A wagon's caster fork hangs from a stem that turns in two bearings of 12 mm bore. With the top of the fork's crown as datum, z up, the bearings occupy z 4 to 12 and z 45 to 53, with a spacer between and a washer and shim below. A 2 mm washer and an M10 lock nut close the stack on top, and the nut is tightened from above with no spanner access below. Under the 3.04 mm crown lies a 0.76 mm spring leaf; the crown has a square opening and the leaf a slot open to one side, both about 12.6 mm wide, and neither may turn on the stem. Below the leaf 4.6 mm is free out to 14 mm from the stem's axis, where the brake pedal swings past. One caster can carry 530 N at a trail of 48 mm, close to wet ground; 40,000 stems a year.

Nobody can hold the lower end while the nut is tightened, so the stem has to key itself. A 12.4 mm square neck, 3.5 mm long, fits the openings in crown and leaf and locks both to the stem.

The trail bends the stem with 530 × 0.048 = 25 Nm at the lower bearing. A 12 mm section has a modulus of 170 mm³, which gives 150 MPa. Boron steel 23MnB4, tempered to class 10.9, leaves a large reserve for kerbs.

Head, square and shank are the shape of a carriage bolt, and at 40,000 a year cold heading makes them without chips. The head is 28 mm across and only 3 mm thick, so it fits under the leaf and spreads the pull.

The bearing length is ground to 12 mm and stops 0.2 mm short of the upper bearing's face, so that the nut clamps the bearings and not the step. The M10 thread is rolled, and zinc keeps off rust.

The model, in build123d:

```python
"""Caster stem. A bolt from under the crown; its square neck keys the fork and the brake leaf."""

import math
from build123d import *

POST_FOOT = 243
FORK_TOP = 205
SWIVEL_LOW, SWIVEL_HIGH = -34, 15  # ends of the swivel's bearing boss
FORK_T = 3.04
LEAF_T = 0.76
STEM_D, STEM_HEAD, STEM_THREAD, STEM_SQUARE = 12, (28, 3), 10, 12.4


def rect(x0, x1, y0, y1, r=0):
    """Corners of a rectangle. A corner is (x, y) or (x, y, radius); outlines run anticlockwise."""
    return [(x0, y0, r), (x1, y0, r), (x1, y1, r), (x0, y1, r)]


def centred(w, h, r=0):
    return rect(-w / 2, w / 2, -h / 2, h / 2, r)


def bends_of(corners):
    """Each corner's point, radius and the unit vectors to its two neighbours."""
    points = [Vector(*c[:2]) for c in corners]
    for k, c in enumerate(corners):
        yield points[k], c[2] if len(c) > 2 else 0, (points[k - 1] - points[k]).normalized(), (points[(k + 1) % len(points)] - points[k]).normalized()


def outline(corners, z=0):
    """The sketch of an outline at height z."""
    edges, ends = [], []
    for p, r, back, on in bends_of(corners):
        half = math.radians(back.get_angle(on)) / 2
        ends.append((p + back * (r / math.tan(half)), p + (back + on).normalized() * (r / math.sin(half) - r), p + on * (r / math.tan(half))))
    for (a, m, b), (c, _, _) in zip(ends, ends[1:] + ends[:1]):
        if (a - b).length > 1e-4:
            edges.append(Edge.make_three_point_arc(a, m, b))
        if (b - c).length > 1e-4:
            edges.append(Edge.make_line(b, c))
    return Pos(0, 0, z) * Face(Wire(edges))


def slab(corners, z0, z1, mode=Mode.ADD, on=Plane.XY):
    extrude(on * outline(corners, z0), amount=z1 - z0, dir=on.z_dir, mode=mode)


def turned(profile, mode=Mode.ADD, at=(0, 0)):
    """Revolves an outline of (radius, z) about an upright axis."""
    revolve(Pos(*at) * (Plane.XZ * outline(profile)), Axis((*at, 0), (0, 0, 1)), mode=mode)


STEM_SEAT, STEM_BEAR = (POST_FOOT + z - FORK_TOP for z in (SWIVEL_LOW, SWIVEL_HIGH))  # the bearings' outer faces
STEM_NECK = (-FORK_T - LEAF_T, -0.3)
STEM_PITCH, STEM_BLANK = 1.5, 9
STEM_FOOT, STEM_STEP, STEM_TOP = STEM_NECK[0] - STEM_HEAD[1], STEM_BEAR - 0.2, STEM_BEAR + 15

r, t, head = STEM_D / 2, STEM_THREAD / 2, STEM_HEAD[0] / 2
with BuildPart() as stem:
    turned([(0, STEM_FOOT), (head, STEM_FOOT), (head, STEM_NECK[0]), (r, STEM_NECK[0]), (r, STEM_STEP - 0.6), (r - 0.6, STEM_STEP), (STEM_BLANK / 2, STEM_STEP), (STEM_BLANK / 2, STEM_STEP + STEM_PITCH), (t, STEM_STEP + STEM_PITCH), (t, STEM_TOP - 1), (t - 1, STEM_TOP), (0, STEM_TOP)])
    slab(centred(STEM_SQUARE, STEM_SQUARE, 1.5), *STEM_NECK)

result = stem.part
```
